Seven cables leave a closed electronics box through one end wall. Something must close the wall round them and hold them, in air that carries cutting oil and fine chips.

- The wall is 10 mm thick. A pocket in it, open toward the lid, is 62 mm wide, 10 mm deep and 6 mm along the cables. Lips of 2 mm retain what sits there.
- The cable axes lie 5 mm below the rim.
- Positions across, from the pocket's middle, and cable diameters: -25.5 (4 mm), -14 (3), -7 (5), 0 (5), 7 (3), 14 (3), 25.5 (4).
- Cables arrive with their plugs already fitted, so they can't be threaded through holes.
- A soft gasket under the lid presses on whatever is flush with the rim.
- 200 boxes a year.

Because the plugs are already on, the seal has to open along the cables' axes. I split it there into two halves, each 62 x 5 x 6 mm. One lies below the cables and the other above, flush with the rim, where the lid's gasket presses it down.

One shape serves for both halves: turned over about its long edge, the row of grooves still meets its partner. That leaves one piece to cut and stock.

Each groove is half a circle 0.1 mm smaller than its cable, so the rubber grips lightly without a clamp. Between the two 5 mm cables 2.1 mm of rubber remains, and below them 2.55 mm.

NBR withstands cutting oil. The profile is the same through the full 6 mm, so it is laser cut from sheet and needs no mould.

The model, in FreeCAD:

```python
"""Rear cord grip."""

import FreeCAD as App
import Part
from FreeCAD import Vector

REAR_PLUGS, FRONT_PLUGS = 31, -37
BOARD_PLUGS = {  # where each socket stands, and its cable's diameter
    "Y servo": (REAR_PLUGS, -25.5, 4), "tool setter": (REAR_PLUGS, -14, 3), "control": (REAR_PLUGS, -7, 5), "steps": (REAR_PLUGS, 0, 5),
    "Z sensor": (REAR_PLUGS, 7, 3), "X sensor": (REAR_PLUGS, 14, 3), "X servo": (REAR_PLUGS, 25.5, 4),
    "Y sensor": (FRONT_PLUGS, -12, 3), "speed panel": (FRONT_PLUGS, -4, 3), "start": (FRONT_PLUGS, 4, 3), "stop": (FRONT_PLUGS, 12, 3)}
GRIP_W = 62
GRIP_H = 5
GRIP_T = 6
column = REAR_PLUGS

grip = Part.makeBox(GRIP_W, GRIP_H, GRIP_T, Vector(-GRIP_W / 2, -GRIP_H, 0))
for _, across, d in (plug for plug in BOARD_PLUGS.values() if plug[0] == column):
    grip = grip.cut(Part.makeCylinder(d / 2 - 0.05, GRIP_T, Vector(across, 0, 0)))

result = grip
Part.show(result)
```
